- Covers the sliding spline of a cardan shaft, holds its seal and lets grease in. Carries no drive torque.
- Datum: the 104 mm shoulder on the yoke shaft that this part butts against.
- Yoke shaft: a ground seat of 99.59 mm, −0.015 to +0.04 mm, from 0 to 25 mm, then a short lead; the part must stay put on it without a weld.
- Grease boss: 10 mm spigot, 2 mm long, welded in at 18 mm, over a hole in the seat.
- Seal: rubber ring 103.4 mm outside and 7.6 mm wide, its back at 127 mm; its lip reaches to 136.5 mm and needs a 100 mm opening.
- Sliding inside: a neck of 95 mm with a 97.4 mm ridge. When closed, its thicker part begins at 155 mm.
- Turns at 2,500 rpm in grit, mud and salt spray.
- 50,000 needed a year.

Since it carries no torque, precision tube in S355 is enough, turned and parted to 138 mm. The body is 104 mm outside with a 99 mm bore, which clears the ridge by 0.8 mm a side.

The seat is bored to 99.5 mm, 0 to +0.035 mm, so the press fit is at least 0.04 mm, 0.09 mm nominally and 0.13 mm on the largest shaft. Then the hoop stress is about 0.13 / 99.5 × 206,000 = 269 MPa, below yield. I bore the seat only after the boss is welded in, because the weld would distort it. The boss goes into a 10.2 mm hole.

At the mouth the tube thickens to 107 mm. The seal's groove is 103 mm across, and in a 104 mm tube it would leave only 0.5 mm of wall; here it leaves 2 mm. The groove is 8 mm wide, and a 3 mm lip with a 100 mm bore closes it.

CAD program (CadQuery, mm):

```python
"""Guard sleeve. Z runs along its axis from the centre of the yoke shaft's cross; the brief's datum is at Z = 94."""

import cadquery as cq

GUARD_D, GUARD_BORE, GUARD_START, GUARD_END = 104, 99, 94, 232
MOUTH_D, MOUTH_L, LIP_D = 107, 17, 100
SEAT_D = 99.5
SEAT_END = 121
SEAL_D = 103
SEAL_W = 8
SEAL_AT = GUARD_END - 11
NIPPLE_AT = 112
BOSS_HOLE = 10.2

GUARD_OUTLINE = [
    (GUARD_D / 2, GUARD_START),
    (GUARD_D / 2, GUARD_END - MOUTH_L - 4),
    (MOUTH_D / 2, GUARD_END - MOUTH_L),
    (MOUTH_D / 2, GUARD_END - 1),
    (MOUTH_D / 2 - 1, GUARD_END),
]

guard = (
    cq.Workplane("XZ")
    .polyline(GUARD_OUTLINE + [
        (LIP_D / 2, GUARD_END),
        (LIP_D / 2, SEAL_AT + SEAL_W),
        (SEAL_D / 2, SEAL_AT + SEAL_W),
        (SEAL_D / 2, SEAL_AT),
        (GUARD_BORE / 2, SEAL_AT),
        (GUARD_BORE / 2, SEAT_END + 1),
        (SEAT_D / 2, SEAT_END + 1),
        (SEAT_D / 2, GUARD_START),
    ])
    .close()
    .revolve(360, (0, 0, 0), (0, 1, 0))
)

nipple_hole = (
    cq.Workplane("XZ", origin=(0, 0, NIPPLE_AT))
    .circle(BOSS_HOLE / 2)
    .extrude(-GUARD_D)
)

result = guard.cut(nipple_hole)
```
